The outer arm of a folding drone holds a motor at its tip and a speed controller on its back. Distances run from the inner end; the rotor's axis is at 326 mm.

- Hinge half: socket 35.2 mm in bore and 48 mm deep, seated at 0. An M3 bolt crosses at 30.3 mm, 12 degrees clockwise from level as seen from the outer end.
- Motor saddle: bored 35 mm, from 284 to 364 mm, with a 4 mm dowel from above at 356 mm and a 6 mm drain through its underside at 358 mm.
- Controller on top: leads in 13 mm openings at 198 and 254 mm.
- Three motor leads enter from above at 293 mm. They are hooked out there and plugged by hand; their connectors and spare loop then lie inside and need 29 mm clear.
- A lamp lens plugs 8 mm into the outer end, at 369 mm.
- Load: 157 N up at the rotor.
- Rain gets in; the arm is stored hanging, tip down.
- 600 a year.

Stiffness, room inside and a round seat all point to a tube. I take drawn 6061-T6, 35 x 1.5 mm, sawn to 369 mm: its 32 mm bore holds the connectors. Where it leaves the hinge socket, 48 mm out, the moment is 157 x 0.278 = 44 N m, or 34 MPa.

All lead openings are on top. The two for the controller are 13 mm. At the inner one the moment has dropped to 157 x 0.128 = 20 N m, so the cut section sees about 23 MPa before the hole's own concentration. The opening for the motor leads is 16 mm, so that they can be hooked out and plugged in the open.

The dowel hole is 4.1 mm, through the upper wall only. Below, a 6 mm drain at 358 mm ends just where the lens's spigot begins. With the arm hanging, that is the lowest point that water can reach.

The part in build123d (millimetres):

```python
"""Clockwise arm tube. It stands on its inner end, at z = 0; +x is its underside."""

from build123d import *

UP = (Align.CENTER, Align.CENTER, Align.MIN)
MOTOR_R = 650
HINGE_R = 308
TUBE_D, TUBE_BORE = 35, 32  # drawn tube 35 x 1.5, the wall
KEY_HOLE = 4.1
FOLD_SKEW = 12  # the hinge leans so far from level, and its cross bolt with it
TIP_SEAT = 16
TIP_BOLT = 46.3
TUBE_TIP = 43
LEAD_XS = (-128, -72)
LEAD_D = 13
PHASE_X = -33
PHASE_HATCH = 16
ARM_L = MOTOR_R + TUBE_TIP - HINGE_R - TIP_SEAT
MOUNT_XS = (-34, 30)
LENS_SPIGOT = 8
WEEP_D = 6
WEEP_X = TUBE_TIP - LENS_SPIGOT - WEEP_D / 2


def ring(outer, inner, height):
    with BuildPart() as part:
        with BuildSketch():
            Circle(outer / 2)
            Circle(inner / 2, mode=Mode.SUBTRACT)
        extrude(amount=height)
    return part.part


ARM_HOLES = [(MOTOR_R + x - HINGE_R - TIP_SEAT, d) for x, d in ((LEAD_XS[0], LEAD_D), (LEAD_XS[1], LEAD_D), (PHASE_X, PHASE_HATCH), (MOUNT_XS[1], KEY_HOLE))]
ARM_WEEP_Z = MOTOR_R + WEEP_X - HINGE_R - TIP_SEAT


def make_anticlockwise_arm_tube():
    with BuildPart() as tube:
        add(ring(TUBE_D, TUBE_BORE, ARM_L))
        with Locations(Pos(0, 0, TIP_BOLT - TIP_SEAT) * Rot(0, 0, FOLD_SKEW) * Rot(90, 0, 0)):
            Cylinder(1.55, 2 * TUBE_D, mode=Mode.SUBTRACT)
        for z, d in ARM_HOLES:
            with Locations(Location((0, 0, z), (0, -90, 0))):
                Cylinder(d / 2, TUBE_D, align=UP, mode=Mode.SUBTRACT)
        with Locations(Location((0, 0, ARM_WEEP_Z), (0, 90, 0))):
            Cylinder(WEEP_D / 2, TUBE_D, align=UP, mode=Mode.SUBTRACT)
    return tube.part


result = mirror(make_anticlockwise_arm_tube(), Plane.XZ)
```
